Pilots tell the tail of this small quadcopter by a lamp that shines up through its spine. The lamp sits on a circuit board well below the surface, and this part carries its light there. Positions are from the craft's centre, y rearward, z from the floor.

- Lamp: (0, 26.2), on a board with its top at z 17.0; keep out below z 18.
- Opening in the spine: 5.6 x 3.2 mm with round ends, long side along y, centred over the lamp.
- Spine: flat seat on the underside at z 23.9, outer surface at about z 25.3.
- A cross-bridge of the canopy has its top at z 22.6 and its rear edge at y 24.6. The part is fitted to the spine first, and both are then lowered onto the bridge.
- Yearly quantity: 100,000.

The bridge decides the shape under the pane. A flange 1.0 mm thick hangs below the seat and ends at z 22.9, 0.3 mm above the bridge. It stands out sideways, 0.8 mm on each side of the pane, and is only 3.6 mm long.

The light guide passes behind the bridge with 0.8 mm to spare. It is 4.8 mm long and ends at z 18.1. At 1° of draft it narrows from 1.6 to 1.4 mm, which still lets it leave the mould.

The pane is 5.4 x 3.0 mm, 0.1 mm smaller than the opening all round for cement, and its top follows the spine's curve. The whole is one moulding in clear polycarbonate. The mould parts on the flange, and the gate's mark is on the flange's side, out of sight.

CAD program (FreeCAD, mm):

```python
"""Tail window."""

import FreeCAD as App
import Part
from FreeCAD import Vector
import math

DRAFT = 1.0
SPINE_CROWN = (9, ((-14, 25.0, 23.0), (-8, 25.9, 24.1), (0, 26.3, 24.7), (12, 26.1, 24.7), (24, 25.5, 24.2), (36, 24.6, 23.2)))
CEMENT = 0.1
TAIL_LAMP = (0, 26.2)
TAIL_WINDOW = (5.6, 3.2)
TAIL_FLANGE = (4.6, 3.6, 1.0)
TAIL_WINDOW_SEAT = 23.9
GUIDE_END = 18.1
GUIDE_D = 1.5


def peg(at, d, z0, z1, draft):
    """A round pin or hole, d across at z0; with draft it narrows toward z1."""
    high = abs(z1 - z0)
    return Part.makeCone(d / 2, d / 2 - high * math.tan(math.radians(draft)), high, Vector(*at, z0), Vector(0, 0, z1 - z0))


def crown(shape):
    """All that lies under a doubly curved roof."""
    reach, rows = shape
    sections = []
    for y, middle, side in rows:
        right, left = Vector(reach, y, side), Vector(-reach, y, side)
        low_left, low_right = Vector(-reach, y, 12), Vector(reach, y, 12)
        sections.append(Part.Wire([
            Part.Arc(right, Vector(0, y, middle), left).toShape(),
            Part.LineSegment(left, low_left).toShape(),
            Part.LineSegment(low_left, low_right).toShape(),
            Part.LineSegment(low_right, right).toShape(),
        ]))
    return Part.makeLoft(sections, True, False, False, 8)


def tail_window_plug(z0, z1, grow=0.0):
    x, y = TAIL_LAMP
    r = TAIL_WINDOW[1] / 2 + grow
    c = (TAIL_WINDOW[0] - TAIL_WINDOW[1]) / 2
    a, b = Vector(x + r, y - c, z0), Vector(x + r, y + c, z0)
    d, e = Vector(x - r, y + c, z0), Vector(x - r, y - c, z0)
    slot = Part.Wire([
        Part.LineSegment(a, b).toShape(),
        Part.Arc(b, Vector(x, y + c + r, z0), d).toShape(),
        Part.LineSegment(d, e).toShape(),
        Part.Arc(e, Vector(x, y - c - r, z0), a).toShape(),
    ])
    return Part.Face(slot).extrude(Vector(0, 0, z1 - z0))


def flange(at, size, seat):
    return Part.makeBox(*size, Vector(at[0] - size[0] / 2, at[1] - size[1] / 2, seat - size[2]))


window = tail_window_plug(TAIL_WINDOW_SEAT, 27, -CEMENT)
window = window.common(crown(SPINE_CROWN))
window = window.fuse(flange(TAIL_LAMP, TAIL_FLANGE, TAIL_WINDOW_SEAT))
window = window.fuse(peg(TAIL_LAMP, GUIDE_D + 0.1, TAIL_WINDOW_SEAT - 1, GUIDE_END, DRAFT))

result = window.removeSplitter()
Part.show(result)
```
